- Gives the screws of an inspection window their hold on the inside of a switchgear door. Nothing of it may show on the door's front. One sits above each window and one below.
- The door is 2 mm steel sheet, painted once its metalwork is complete.
- Datum: the window's middle, on the door's inner face.
- The window's flange is 4 mm thick and ends at z = ±78.
- A clamping ring, 2 mm thick, must lie flat on the flange and on this part. It has 4.5 mm holes for M4 screws at x = ±30, z = ±86, and ends at x = ±48, z = ±94.
- Load: 50 N on the pane, pressed inward, so 12.5 N on each of four screws, besides their tightening.
- Yearly need: 4,800.

Threads are needed behind a face that must stay whole. The door's own 2 mm sheet would give an M4 screw under three turns, and a hole through it would show. So a separate steel strip is welded on inside.

It is S235, which welds readily to the door. The blank is cut by laser, then drilled and tapped, and is painted with the door while plugs keep the threads clean.

The strip is 4 mm thick, like the window's flange, so the clamping ring lies flat on both. An M4 x 5 screw passes the ring's 2 mm and enters 3 mm, about four turns. It ends 1 mm short of the door.

At 14 mm wide it leaves 5 mm of steel beside each thread, and 1 mm of air to the flange. Its length of 80 mm leaves 10 mm from each thread's axis to the end.

The model, in CadQuery:

```python
"""Window strip. Welded inside the door, so that no screw shows.

The origin is the strip's own middle, 86 mm above or below the window's, in the face that the clamping ring lies on.
y is the brief's z, and z points to the door, whose inner face is at z = 4.
"""

import cadquery as cq

WINDOW_W = 80
WINDOW_T = 4
WINDOW_SCREW_X = 30
WINDOW_STRIP_W = 14

result = (
    cq.Workplane("XY")
    .rect(WINDOW_W, WINDOW_STRIP_W)
    .extrude(WINDOW_T)
    .edges("|Z")
    .fillet(2)
    .faces(">Z")
    .workplane(origin=(0, 0, WINDOW_T))
    .pushPoints([(-WINDOW_SCREW_X, 0), (WINDOW_SCREW_X, 0)])
    .hole(4)
)
```
